We need the member that closes a switchgear cell's front below its door and keeps the two front posts apart. It stands on the floor and carries no equipment. Datum: floor, front face, middle of the cell.

The posts leave 916 mm between their outer strips. Above 96.5 mm their faces continue inwards to 355 either side of the middle; behind the door, 24 mm back, their rebates reach in to 332. The sill must continue both lines. The door is flush with the front, its lower edge at 100 and its bottom flange 19 deep; no open gap may show behind that edge.

Corner plates, 2 mm thick, lie against the back of the sill's face, starting 5 mm above the floor. They have 5 mm holes 385 and 445 either side of the middle, at heights 15 and 81.

Unheated indoor room; 600 a year.

Four lines have to be met: floor, face, door gap and rebate. A single strip of 2 mm galvanised steel with three folds follows them, punched flat and then bent on a press brake.

The face is 96 high, which leaves 4 mm under the door. A shelf goes 24 back, and a 23 mm upstand rises behind the door's lower edge to cover the gap. It stays 5 mm clear of the door's flange. Below, a flange 50 deep stands on the floor and stiffens the face.

The length is 915, with 0.5 mm of play at each end. The upstand stops at 331.5 either side and the shelf at 354.5, each just short of the post's own fold. Beyond them the face runs on as a flat ear over the corner plate, with four rivets an end. Narrow reliefs separate the ear from the shelf's bend.

The model, in CadQuery:

```python
"""Sill."""

import cadquery as cq

WIDTH = 1000
HEIGHT = 2080
HALF = WIDTH / 2
T = 2
BEND_R = 2
SEAM = 0.5  # between edges that butt
EAR = BEND_R + T + 1  # a flat ear or a relief keeps this far from the outside of a bend
RIVET_HOLE = 5
SIDES = (-1, 1)
POST_FACE, POST_STRIP, REVEAL, REBATE = 145, 42, 24, 23
POST_D = 50
DOORWAY_X = HALF - POST_FACE
SILL_H = 96
MARGIN = 15  # rivet to edge
CORNER_COLUMNS = (MARGIN, 55, 115)


def block(xs, ys, zs):
    size = [abs(b - a) for a, b in (xs, ys, zs)]
    return cq.Workplane("XY", origin=(min(xs), min(ys), min(zs))).box(*size, centered=False)


height = SILL_H
outer_r = BEND_R + T

# Section of the folded sheet: down the front, then back along the inside
member = (
    cq.Workplane("YZ")
    .moveTo(REVEAL, height + REBATE)
    .vLineTo(height + BEND_R)
    .tangentArcPoint((-BEND_R, -BEND_R))
    .hLineTo(outer_r)
    .tangentArcPoint((-outer_r, -outer_r))
    .vLineTo(outer_r)
    .tangentArcPoint((outer_r, -outer_r))
    .hLineTo(POST_D)
    .vLineTo(T)
    .hLineTo(outer_r)
    .tangentArcPoint((-BEND_R, BEND_R))
    .vLineTo(height - outer_r)
    .tangentArcPoint((BEND_R, BEND_R))
    .hLineTo(REVEAL - BEND_R)
    .tangentArcPoint((outer_r, outer_r))
    .vLineTo(height + REBATE)
    .close()
    .extrude(HALF - POST_STRIP - SEAM, both=True)
)

for s in SIDES:
    reveal_end = s * (DOORWAY_X - SEAM)
    member = (
        member
        .cut(block((s * (DOORWAY_X - REBATE - SEAM), s * HALF), (REVEAL + T - EAR, POST_D), (EAR, HEIGHT)))
        .cut(block((reveal_end, s * HALF), (0, POST_D), (height - EAR, HEIGHT)))
        .union(block((reveal_end + s * T, s * (HALF - POST_STRIP - SEAM)), (0, T), (height - EAR, height)))
    )

# Rivets of the front corners
rivets = [
    (s * (HALF - x), z)
    for s in SIDES
    for x in CORNER_COLUMNS[1:]
    for z in (MARGIN, height - MARGIN)
]
member = member.cut(
    cq.Workplane("XZ").pushPoints(rivets).circle(RIVET_HOLE / 2).extrude(2 * T, both=True)
)

result = member
```
